The work on a dispensing robot is clamped to a flat table that a saddle carries back and forth at up to 800 mm/s.

Datum: the table's centre, x along the travel, y across, z up from the saddle's top.

- The saddle supports it on two legs, each 60 long in x, from y ±71.5 to ±86. M4 threads at (±20, ±76), 4 mm dowels standing up at (0, ±76).
- Between the legs a fixed cover lies 2 below the saddle's top. Its screw heads, 5.6 across and 2.4 high, stand on it at y ±63.5, and the table passes over them.
- A fixture plate 160 wide lies flat on top, screwed into M4 threads on a 40 mm grid, five by three. M3 threads beside it, along both edges, take accessories.
- Load: 11 kg with the fixture.
- Top at z 8. Drips of adhesive are wiped off. 400 a year.

The fixture sits directly on this face, so the table is milled from 6061 plate, 170 x 172 x 8 mm, and anodised so that it wipes clean.

Eight millimetres is enough. With 108 N in the middle of a 152 mm span, and only the 60 mm strip over the legs counted, it sags 108 x 152³ / (48 x 69,000 x 2,560) = 0.045 mm. The full plate does better.

The cover's screw heads stand 0.4 mm higher than the table's underside. Two grooves, 10 wide and 2 deep, run the whole length at y ±63.5 and clear them by 1.6 mm. They lie near the legs, where bending is low.

The four M4 heads sink in 4.5 mm counterbores, so the fixture lies flat over them. The dowel holes are reamed 0.02 over size: the table comes off for cleaning and goes back to its place. The M3 rows run at y ±82.5, outside the fixture.

CAD program (build123d, mm):

```python
"""Table."""

from collections import namedtuple
from build123d import *

PITCH = {2.5: 0.45, 3: 0.5, 4: 0.7, 5: 0.8, 6: 1, 8: 1.25, 25: 1.5}
CLEAR = {2.5: 2.9, 3: 3.4, 4: 4.5, 5: 5.5, 6: 6.6, 8: 9}
COUNTERBORE = {3: 6, 4: 8, 5: 10, 8: 18}
SLIP = 0.02
DOWN = (0, 0, -1)
Holes = namedtuple("Holes", "kind d depth at way blind head sink", defaults=(DOWN, False, 0, 0))  # at: their mouths; way: into the metal


def tapped(m, depth, at, way=DOWN, blind=False):
    return Holes("tap", m, depth, at, way, blind)


def reamed(d, depth, at, way=DOWN, blind=False):
    return Holes("ream", d, depth, at, way, blind)


def counterbored(m, depth, sink, at, way=DOWN):
    return Holes("counterbore", CLEAR[m], depth, at, way, False, COUNTERBORE[m], sink)


def pilot_of(holes):
    """Diameter and depth of the drill that goes before a tap or reamer."""
    if holes.kind == "tap":
        return round(holes.d - PITCH[holes.d] + 0.001, 1), holes.depth + 2 * PITCH[holes.d]
    return round(holes.d - 0.2, 1), holes.depth + 1


def grid(xs, ys, z=0):
    return [(x, y, z) for x in xs for y in ys]


def row(count, pitch, middle=0):
    return [middle + (k - (count - 1) / 2) * pitch for k in range(count)]


def level(points, z):
    return [(x, y, z) for x, y, *_ in points]


def both(v):
    return (-v, v)


POST_FIXINGS = both(63.5)
TABLE_W = 172
TABLE_L = 170
TABLE_T = 8
TABLE_PITCH = 40
TABLE_GROOVE, TABLE_GROOVE_W = 2, 10  # under the table, where it passes over the cover's screws
TABLE_FIXINGS, TABLE_DOWELS = grid(both(20), both(76)), grid((0,), both(76))
TABLE_GRID = grid(row(5, TABLE_PITCH), row(3, TABLE_PITCH))
TABLE_HOLES = [counterbored(4, TABLE_T, 4.5, level(TABLE_FIXINGS, TABLE_T)), reamed(4 + SLIP, TABLE_T, level(TABLE_DOWELS, TABLE_T)),
               tapped(4, TABLE_T, level(TABLE_GRID, TABLE_T)), tapped(3, TABLE_T, grid(row(5, TABLE_PITCH), both(82.5), TABLE_T))]
HANGING = (Align.CENTER, Align.CENTER, Align.MAX)
CUT = Mode.SUBTRACT


def block(xs, ys, zs, mode=Mode.ADD):
    with Locations((sum(xs) / 2, sum(ys) / 2, sum(zs) / 2)):
        Box(abs(xs[1] - xs[0]), abs(ys[1] - ys[0]), abs(zs[1] - zs[0]), mode=mode)


def outline(corners):
    """A sketch through corners (x, y), or (x, y, radius) where they are rounded."""
    points = [c[:2] for c in corners]
    anticlockwise = sum(a[0] * b[1] - a[1] * b[0] for a, b in zip(points, points[1:] + points[:1])) > 0
    with BuildSketch() as sketch:
        Polygon(*(points if anticlockwise else points[::-1]), align=None)
        for x, y, r in (c for c in corners if len(c) > 2 and c[2]):
            fillet(sketch.vertices().sort_by_distance((x, y, 0))[0], r)
    return sketch.sketch


def mouths(holes, lift=0):
    """A place at each hole, with z pointing out of it."""
    return [Location(Plane(p, z_dir=-Vector(holes.way))) * Pos(0, 0, lift) for p in holes.at]


def cut_holes(*patterns):
    for holes in patterns:
        with Locations(*mouths(holes)):
            Cylinder(holes.d / 2, holes.depth, align=HANGING, mode=CUT)
            if holes.blind and holes.kind in ("tap", "ream"):
                Cylinder(pilot_of(holes)[0] / 2, pilot_of(holes)[1], align=HANGING, mode=CUT)
            if holes.kind == "counterbore":
                Cylinder(holes.head / 2, holes.sink, align=HANGING, mode=CUT)
            if holes.kind == "countersink":
                Cone(holes.d / 2, holes.head / 2, (holes.head - holes.d) / 2, align=HANGING, mode=CUT)


def table_outline():
    return outline([(x * TABLE_L / 2, y * TABLE_W / 2, 1.5) for x, y in ((-1, -1), (1, -1), (1, 1), (-1, 1))])


with BuildPart() as table:
    extrude(table_outline(), amount=TABLE_T)
    for y in POST_FIXINGS:
        block(both(TABLE_L), row(2, TABLE_GROOVE_W, y), (0, TABLE_GROOVE), CUT)
    cut_holes(*TABLE_HOLES)

result = table.part
```
